Three hand-worked syringes lie side by side in a control box on a 3 mm deck, and this upright wall supports their rear ends. From the middle of the wall at deck level, the barrels are 13.6 mm in diameter, 33.5 mm apart and 12.5 mm up; their 24 x 15.5 mm flanges rest on the wall's rear face. The top plate's two tongues, 11 x 3 mm, arrive 23 mm up and 46.5 mm to each side. Slots of 10.9 x 2.9 mm in the deck lie below them, with free space underneath. A thumb may push one syringe forward with 50 N, and the front wall stands 59 mm ahead, centre to centre. Pupils build it without glue. 10,000 a year.

The push tries to tip the box forward: 50 N x 12.5 mm over 59 mm lifts this wall with about 11 N. A plain pressed tab would resist that by friction alone. I give the wall two hooked tabs, which drop through the deck slots; the wall then slides 4 mm along its own length and the toes reach under the deck. The thumb pushes at right angles to that slide, so it can't unhook the wall.

Laser-cut 3 mm plywood fits the slots and makes the hooks in the same cut as the outline. The barrel holes are 14 mm, so the barrels slip in from behind and the flanges still bear all round. Under 50 N the flange presses with only 0.3 MPa.

The wall is 118 mm wide and 29 mm high, which leaves 4.5 mm of wood above the slots for the top plate. Those slots are 0.1 mm tight on the tongues.

CAD program (CadQuery, mm):

```python
"""Box rear."""

import cadquery as cq

T = 3  # plywood
GRIP = 0.1  # a slot is this much smaller than its tab; T is measured, and the programs posted again, for each batch of sheet
LEAD_IN = 0.4  # chamfer on the tabs' corners
TOE = 4  # the box drops into the deck and slides this far, so that its tabs hook under it
BOX_W, BOX_H, BOX_TOP_H, BOX_R = 118, 29, 23, 1.5
BOX_TAB, BOX_TAB_Y = 11, 46.5
CONTROL_PITCH, CONTROL_H = 33.5, 12.5  # of the syringes; heights are above the deck
BARREL_HOLE = 14


def slot(tab):
    """Size of the slot that grips a tab."""
    return tab - GRIP, T - GRIP


def hooked_tab(width):
    """A tab under a wall, on the middle of its slot; its toe reaches under the deck toward +x and pinches it."""
    left = TOE - width / 2
    neck = width / 2
    toe_top = GRIP / 2 - T
    return (
        cq.Workplane("XY")
        .polyline([
            (left, 0),
            (left, toe_top - TOE),
            (neck + TOE, toe_top - TOE),
            (neck + TOE, toe_top),
            (neck, toe_top),
            (neck, 0),
        ])
        .close()
        .extrude(T)
        .edges("|Z and (<Y or >X)")
        .chamfer(LEAD_IN)
    )


tab = hooked_tab(BOX_TAB)

wall = (
    cq.Workplane("XY")
    .box(BOX_W, BOX_H, T, centered=(True, False, False))
    .edges("|Z and >Y")
    .fillet(BOX_R)
    .union(tab.translate((-BOX_TAB_Y, 0, 0)))
    .union(tab.translate((BOX_TAB_Y, 0, 0)))
    .faces(">Z")
    .workplane(origin=(0, BOX_TOP_H, T))
    .rarray(2 * BOX_TAB_Y, 1, 2, 1)
    .rect(*slot(BOX_TAB))
    .cutThruAll()
    .faces(">Z")
    .workplane(origin=(0, CONTROL_H, T))
    .rarray(CONTROL_PITCH, 1, 3, 1)
    .hole(BARREL_HOLE)
)

result = wall
```
